A small quadcopter holds its height with an air-pressure sensor on its flight board. Draughts from the rotors upset the reading, so the sensor needs a cover that calms the air and still lets slow pressure changes through.

- Datum: top face of the board.
- Sensor: 2 x 2.5 mm, 1 mm high.
- Above it, centred on the sensor, the roof has a flat seat 5.5 mm square at 3.9 mm height.
- The cover is fixed to the roof and meets the board when the roof is screwed on; the roof comes off for repair.
- It must press only lightly on the sensor.
- Dry use, no other load. 60,000 a year.

Open-cell foam does both jobs: it slows gusts and passes slow changes of pressure. It also gives way over the sensor, so no cavity has to be shaped.

The pad is 5 mm square, which fits the seat and leaves at least 1.25 mm of foam round the sensor on every side. It is 5 mm thick for a 3.9 mm gap, so it is pressed in by 1.1 mm at the board. Over the sensor the gap is 2.9 mm and the foam is pressed in by 2.1 mm, or 42%; at about 4 kPa for soft foam, the sensor's 5 mm² carry only 0.02 N.

A 4 mm pad would meet the board with only 0.1 mm to spare. That is too little: foam sheet varies by some 0.3 mm, so many pads would hang clear of the board and let draughts in below.

Corners of 1 mm radius suit a steel-rule die, which cuts the pads from sheet. Tape holds each pad to the roof, so it lifts away with the roof.

The model, in OpenSCAD, has the pad at its free thickness:

```openscad
// Barometer pad.

$fn = 96;

PAD_FOAM = [5, 5];  // side and free thickness; the roof presses it to 3.9
corner_r = 1;

linear_extrude(PAD_FOAM[1])
    offset(r = corner_r)
        square(PAD_FOAM[0] - 2 * corner_r, center = true);
```
